Trim for a gearbox output. The aluminium cover has a round recess, 98 mm in diameter and 4 mm deep, with a tapered mouth. In its floor are four screw heads on an 84 mm circle, sunk by 0.5 mm, and a 65 mm oil seal that ends level with the floor. A 52 mm collar turns in the middle at 1,500 rpm.

Hide the screws and end level with the cover. No fastener may show. A fitter must be able to take the piece off with a simple hand tool when the seal is changed, without marking the cover, and put the same one back. It carries no load beyond its own weight and vibration. Coolant mist and dust. 600 a year.

It has to hold by itself and still come off, so it grips through an O-ring around its rim. The ring is 97.85 mm across. A groove 2 mm wide, with a 95.4 mm floor, takes a 1.5 mm cord that stands 0.2 mm proud of the 98 mm recess on each side and is squeezed there.

For removal the back is cut away, 2 mm deep out to 71 mm. A hook put in through the 63 mm bore catches behind the lip that remains, so nobody has to lever on the cover. The bore also clears the turning collar by 5.5 mm.

Outside 71 mm the back is flat and covers the screw heads. The front is level with the cover, with a 0.6 mm step down inside 85 mm. Turned aluminium 6061-T6 is light, so the O-ring has little to hold; dark paint finishes it.

CAD program (OpenSCAD, mm):

```openscad
// Blanking ring, front up. Z = 0 is the gearbox's centre: the recess floor lies at 67 and the cover's face at 71.

$fn = 180;

COVER_END = 71;
RING_D = 98;
RING_STEP = 85;
RING_BORE = 63;
RING_T = 4;
RING_PLAY = 0.15;
RING_GROOVE = [95.4, 2];  // floor diameter, width
RING_REBATE = [71, 2];    // diameter, depth
RING_STEP_DEPTH = 0.6;
RING_CHAMFER = 0.3;

RING_AT = COVER_END - RING_T;
RING_MIDDLE = RING_AT + RING_T / 2;

module blanking_ring_section() {
    outer = (RING_D - RING_PLAY) / 2;
    bore = RING_BORE / 2;
    rebate = RING_REBATE[0] / 2;
    step = RING_STEP / 2;
    rebate_z = RING_AT + RING_REBATE[1];
    step_z = COVER_END - RING_STEP_DEPTH;

    polygon([
        [bore, rebate_z],
        [rebate, rebate_z],
        [rebate, RING_AT],
        [outer - RING_CHAMFER, RING_AT],
        [outer, RING_AT + RING_CHAMFER],
        [outer, COVER_END],
        [step, COVER_END],
        [step, step_z],
        [bore + RING_CHAMFER, step_z],
        [bore, step_z - RING_CHAMFER]
    ]);
}

module shaft_groove_section(start, width, floor_d) {
    translate([floor_d / 2, start])
        square([2, width]);
}

rotate_extrude()
    difference() {
        blanking_ring_section();
        shaft_groove_section(RING_MIDDLE - RING_GROOVE[1] / 2, RING_GROOVE[1], RING_GROOVE[0]);
    }
```
